Each end of the robot's vertical axis needs closing; the same piece should also hold the front cover and the end stop. Datum: the housing's end face, its centre line, and the plane of the rail seats (height 0, forward positive).

The housing is 90 wide and runs from height −21 to 22. It has two M4 threads at ±22 across, height −11. The cover is 2.5 thick, with its inner face at height 24.5 and flat over a width of 53. Its M3 screws sit 4.5 in from the housing's end, ±14 across. The stop is a rubber buffer with an M4 × 8 stud at height 14.5. It, or at the upper end a post that carries it, must stand on a face 9 inside the housing, pointing inward; between there and the slide nothing else may intrude.

A slide of 6.1 kg at 0.4 m/s brings about 600 N onto the buffer. The piece is seen and touched. 600 a year.

Three jobs meet at the housing's end, so one milled piece does them all: a plate 9 thick that covers the end, with a tongue reaching 9 inward behind the cover.

The tongue is 44 wide and 17.5 deep. Its front face lies at height 24.5, against the cover's inside, and takes the two M3 threads. Its end face takes the buffer. Plate and tongue together are 18 thick, room for a stud thread 9 deep with its drill below.

The buffer pushes at height 14.5 and the bolts sit at −11, so the cap tries to tip about its rear edge at −21. The bolts share 600 N × 35.5 / 10 = 2.1 kN. That is 1.07 kN each, or about 120 MPa in an M4, with no help counted from the cover.

The outline follows housing and cover, with rounded corners, and the bolt heads are sunk 4.5. It is 6061-T6 plate, milled in three set-ups and anodised. Being symmetrical, it fits either end.

The part in FreeCAD (millimetres):

```python
"""Z cap."""

import math

import FreeCAD as App
import Part
from FreeCAD import Vector

PITCH = {2.5: 0.45, 3: 0.5, 4: 0.7, 5: 0.8, 6: 1, 8: 1.25, 10: 1.5, 12: 1, 14: 1, 6.35: 0.907, 9.728: 0.907, 13.157: 1.337}  # M12 and M14 are fine threads
G18, G14, UNF = 9.728, 13.157, 6.35  # ISO 228 pipe threads G1/8 and G1/4; 1/4-28 UNF
CORE = {**{d: round(d - p, 2) for d, p in PITCH.items()}, 8: 6.8, UNF: 5.5, G18: 8.8, G14: 11.8}  # tap drills
CLEAR = {3: 3.4, 4: 4.5, 5: 5.5, 6: 6.6, 8: 9}
SINK = {3: 6, 4: 8, 5: 9.5, 6: 11}  # counterbores for ISO 4762 heads
RIGHT = Vector(1, 0, 0)
LEFT = Vector(-1, 0, 0)
UP = Vector(0, 0, 1)
BOTH = (-1, 1)
BED_BACK = -21
BUFFER_Z = 14.5
BUFFER_STUD = 8
COVER_HALF = 36.5
Z_W = 90
Z_LIP = 22
Z_COVER_FLAT, Z_COVER_TOP, Z_COVER_T, Z_COVER_SCREW = 29, 27, 2.5, (4.5, 14)  # screws: from the end, across
CAP_T, CAP_TONGUE, CAP_BOLTS = 9, (9, 44, 17.5), [(s * 22, -11) for s in BOTH]


def drilled(d, depth, point, way):
    """A drill that enters at point, on a face that looks along way."""
    return Part.makeCylinder(d / 2, depth, point, way * -1)


def tapped(d, depth, point, way):
    """A thread at its major diameter, with three pitches of tap drill below it."""
    return [drilled(d, depth, point, way), drilled(CORE[d], depth + 3 * PITCH[d], point, way)]


def counterbored(d, sink, depth, point, way):
    return [drilled(CLEAR[d], depth, point, way), drilled(SINK[d], sink, point, way)]


def outline(points):
    """A face on x = 0 through corners (y, z, radius)."""
    corners = [Vector(0, y, z) for y, z, _ in points]
    arcs = []
    for i, corner in enumerate(corners):
        radius = points[i][2]
        back = (corners[i - 1] - corner).normalize()
        ahead = (corners[(i + 1) % len(corners)] - corner).normalize()
        inward = (back + ahead).normalize()
        half_angle = back.getAngle(ahead) / 2
        setback = radius / math.tan(half_angle)
        middle = corner + inward * (radius / math.sin(half_angle) - radius)
        arcs.append((corner + back * setback, middle, corner + ahead * setback))
    edges = []
    for i, arc in enumerate(arcs):
        edges.append(Part.LineSegment(arcs[i - 1][2], arc[0]).toShape())
        edges.append(Part.Arc(*arc).toShape())
    return Part.Face(Part.Wire(edges))


def mirrored(half):
    """The corners of one half of a section, and those of the other."""
    return [*half, *((-p[0], *p[1:]) for p in reversed(half))]


def oblong(ys, zs, radius):
    return outline([(ys[0], zs[0], radius), (ys[1], zs[0], radius), (ys[1], zs[1], radius), (ys[0], zs[1], radius)])


def prism(section, start, end):
    """Extrudes a section between two distances along x."""
    return section.translated(Vector(start, 0, 0)).extrude(Vector(end - start, 0, 0))


Z_CROWN = [(COVER_HALF, Z_LIP + 1.5), (Z_COVER_FLAT, Z_COVER_TOP, 12)]


def make_z_cap():
    """Its face for the housing lies on x = 0; the tongue behind the cover takes the cover's screws and the buffer."""
    reach, width, deep = CAP_TONGUE
    face = Z_COVER_TOP - Z_COVER_T
    cap = prism(outline(mirrored([(Z_W / 2, BED_BACK, 1), (Z_W / 2, Z_LIP + 0.5, 2), (COVER_HALF + 2, Z_LIP + 0.5, 8), Z_CROWN[1]])), 0, CAP_T)
    tongue = prism(oblong((-width / 2, width / 2), (face - deep, face), 2), -reach, 0)
    part = cap.fuse(tongue).removeSplitter()

    holes = []
    for y, z in CAP_BOLTS:
        holes += counterbored(4, 4.5, CAP_T, Vector(CAP_T, y, z), RIGHT)
    for s in BOTH:
        holes += tapped(3, 7, Vector(-Z_COVER_SCREW[0], s * Z_COVER_SCREW[1], face), UP)
    holes += tapped(4, BUFFER_STUD + 1, Vector(-reach, 0, BUFFER_Z), LEFT)
    for hole in holes:
        part = part.cut(hole)
    return part.removeSplitter()


result = make_z_cap()
Part.show(result)
```
